A curved grapple tine is built as a hollow beam, and this is its side plate: two to a tine, one such tine to a head, 80 plates a year. From the pivot, outward and up, the back of the blade runs from (54, -122) past a corner at (211, -135) rounded to 112 mm and one at (232, -336) rounded to 300 mm, to the tip at (147, -490). The blade narrows to a point over its last 34 mm, which must sink into log piles. A 70 mm pivot tube passes through both plates and turns the tine with up to 4.7 kNm. Another strip will close the beam on the outside, so that edge has to suit bending in gentle curves.

Bending in the tine is greatest near the pivot and fades toward the tip, so the plate is deep at the top and tapers to 8 mm at its toe. I cut it by laser from 6 mm S355; a curved outline costs no more than a straight one.

The inner edge follows the blade's back with 0.1 mm to spare, so the plate locates the blade for welding. The outer edge has only two curves, of 170 and 220 mm radius, which the closing strip can follow.

The plate stops 45 mm before the tip. That is 11 mm short of where the blade begins to narrow, so the blade's point enters the pile before the plate does.

At the pivot a ring of 48 mm radius surrounds the tube's 70.3 mm hole. The torque makes 4.7 kNm / 35 mm = 134 kN at the tube's surface. Over two plates with 220 mm of weld each, that is 305 N per mm.

The part in build123d (millimetres):

```python
"""Single web."""

import math
from build123d import *

SLIP = 0.3  # a cut hole is this much larger than what is welded into it
TUBE_D = 70
WEB_T = 6
WEB_EYE = 48
BLADE = [(54, -122), (211, -135, 112), (232, -336, 300), (147, -490)]
SINGLE_BACK = [(245, -105, 170), (280, -295, 220)]
WEB_END, WEB_TOE = 45, 8


def polar(length, angle, centre=(0, 0)):
    return centre[0] + length * math.cos(math.radians(angle)), centre[1] + length * math.sin(math.radians(angle))


def turn(point, angle, centre=(0, 0)):
    """A point that is turned about the origin, then moved to centre."""
    return polar(math.hypot(*point), math.degrees(math.atan2(point[1], point[0])) + angle, centre)


def toward(start, end, length, aside=0):
    """The point that far from start toward end, and aside to the left."""
    return turn((length, aside), math.degrees(math.atan2(end[1] - start[1], end[0] - start[0])), start)


def eye(centre, radius):
    """A point of an outline that is wrapped round a circle."""
    return (*centre, radius, "eye")


def edges_through(points, closed=False):
    """Lines and arcs through corners (x, y), rounded corners (x, y, r) and eyes."""
    places = [Vector(*point[:2]) for point in points]
    hand = math.copysign(1, sum(a.cross(b).Z for a, b in zip(places, places[1:] + places[:1])))
    wraps = [point[2] * hand if len(point) == 4 else 0 for point in points]
    lines = []
    for a in range(len(points) - (not closed)):
        b = (a + 1) % len(points)
        span = places[b] - places[a]
        way = span.normalized().rotate(Axis.Z, math.degrees(math.asin((wraps[a] - wraps[b]) / span.length)))
        right = way.rotate(Axis.Z, -90)
        lines.append([places[a] + right * wraps[a], places[b] + right * wraps[b], way])
    arcs = {}
    for k in range(not closed, len(lines)):
        before, after = lines[k - 1], lines[k]
        if len(points[k]) == 3:
            setback = points[k][2] * math.tan(math.radians(before[2].get_angle(after[2])) / 2)
            before[1], after[0] = before[1] - before[2] * setback, after[0] + after[2] * setback
        if len(points[k]) > 2:
            arcs[k] = [Edge.make_tangent_arc(before[1], before[2], after[0])]
    return [edge for k, (start, end, _) in enumerate(lines) for edge in (*arcs.get(k, ()), Edge.make_line(start, end))]


def outline(points):
    face = Face(Wire(edges_through(points, closed=True)))
    return face if face.normal_at().Z > 0 else -face


def holes(diameter, *centres):
    with Locations(*centres):
        Circle(diameter / 2, mode=Mode.SUBTRACT)


WEB_TIP, HEEL = toward(BLADE[-1], BLADE[-2], WEB_END, -0.1), toward(BLADE[0], BLADE[1], 4, 0.1)


def back_line(back):
    """The outer edge of a tine's webs, from the eye to the toe."""
    rise = math.degrees(math.atan2(back[0][1], back[0][0]) + math.acos(WEB_EYE / math.hypot(*back[0][:2])))
    return [polar(WEB_EYE, rise), *back, toward(BLADE[-1], BLADE[-2], WEB_END, -WEB_TOE)]


back = SINGLE_BACK

seat = [(x + 0.1, y + 0.1 * (k == 0), r + 0.1) for k, (x, y, r) in enumerate(BLADE[1:3])]
with BuildPart() as web:
    with BuildSketch(Plane.XZ):
        add(outline([eye((0, 0), WEB_EYE), HEEL, *seat, WEB_TIP, *back_line(back)[:0:-1]]))
        holes(TUBE_D + SLIP, (0, 0))
    extrude(amount=WEB_T / 2, both=True)

result = web.part
```
